A post slides up and down in a clamp, moved by a screw from above. This part stands on the clamp, holds the screw and covers post and thread against rain and spatter.

Heights are from the clamp's top face, on the post's axis, in mm.
- The clamp has a bore of 24, 12.5 deep, for this part. It is 32 wide.
- The post is 19.94 in diameter. With its nut it rises to 114.
- The M8 screw turns by hand. Two thin nuts on it, 8 high together and 13 across flats, run under this part's top, and one runs above.
- The screw carries up to 100 N downward.
- Post and screw must be oiled without dismantling.

One is fitted to each machine, 40 a year.

It is a cap on a tube, so I turn it from 6061 bar: outside and bore first, then, after parting, the top while it is held by its barrel.

The height adds up from the neighbours. The post reaches 114, 1 mm stays free, the nuts take 8 and the top is 4 thick, which makes 127. The nuts run on both sides of the top around an 8.2 hole, so the screw turns but can't move along its axis. Its 100 N pushes the sleeve down onto its shoulder, not out of the clamp.

A spigot 12 long is 0.07 oversize for a press fit, with a taper to start it. The bore of 20.5 clears the post all round. The barrel is 28 outside, which leaves a wall of 3.75. A 5 mm hole at height 40 lets oil in. Left open, it would let in rain and spatter too, so I cover it with an FKM band 10 wide, 26 in bore and 2 thick. The band goes round the barrel before the sleeve is pressed in; stretched from 26 to 28 it grips, and it slides aside for oiling. FKM stands oil, sun and the arc's ozone; stretched NBR would crack. The top ends in a collar of 32, as wide as the clamp.

The part in FreeCAD (millimetres):

```python
"""Post sleeve."""

import FreeCAD as App
import Part
from FreeCAD import Vector

BACK = Vector(0, 1, 0)

PRESS = 0.07
SLEEVE_D, SLEEVE_L, SLEEVE_BORE, SLEEVE_CAP, SPIGOT_D, SPIGOT_L = 28, 127, 20.5, 4, 24, 12
COLLAR_D, COLLAR_L, OIL_HOLE_D, OIL_HOLE_Z = 32, 6, 5, 40
oil = Part.makeCylinder(OIL_HOLE_D / 2, (SLEEVE_D - SLEEVE_BORE) / 2 + 2, Vector(0, -SLEEVE_D / 2 - 1, OIL_HOLE_Z), BACK)  # an FKM band round the barrel covers it


def turned(profile):
    """The half section (r, z) of a round piece, ready to revolve about z."""
    points = [Vector(r, 0, z) for r, z in profile]
    return Part.Face(Part.makePolygon(points + points[:1]))


SLEEVE_PROFILE = [((SPIGOT_D + PRESS) / 2 - 0.4, -SPIGOT_L), ((SPIGOT_D + PRESS) / 2, 1 - SPIGOT_L), ((SPIGOT_D + PRESS) / 2, 0), (SLEEVE_D / 2, 0),
                  (SLEEVE_D / 2, SLEEVE_L - COLLAR_L), (COLLAR_D / 2, SLEEVE_L - COLLAR_L), (COLLAR_D / 2, SLEEVE_L - 1), (COLLAR_D / 2 - 1, SLEEVE_L)]
SLEEVE_EYE = 8.2

sleeve = turned([(0, -SPIGOT_L), *SLEEVE_PROFILE, (0, SLEEVE_L)]).revolve(Vector(0, 0, 0), Vector(0, 0, 1), 360)
bore = Part.makeCylinder(SLEEVE_BORE / 2, SLEEVE_L + SPIGOT_L, Vector(0, 0, -SLEEVE_CAP - SPIGOT_L))
eye = Part.makeCylinder(SLEEVE_EYE / 2, 2 * SLEEVE_CAP + 2, Vector(0, 0, SLEEVE_L - 2 * SLEEVE_CAP))
sleeve = sleeve.cut(bore).cut(eye).cut(oil)

result = sleeve.removeSplitter()
Part.show(result)
```
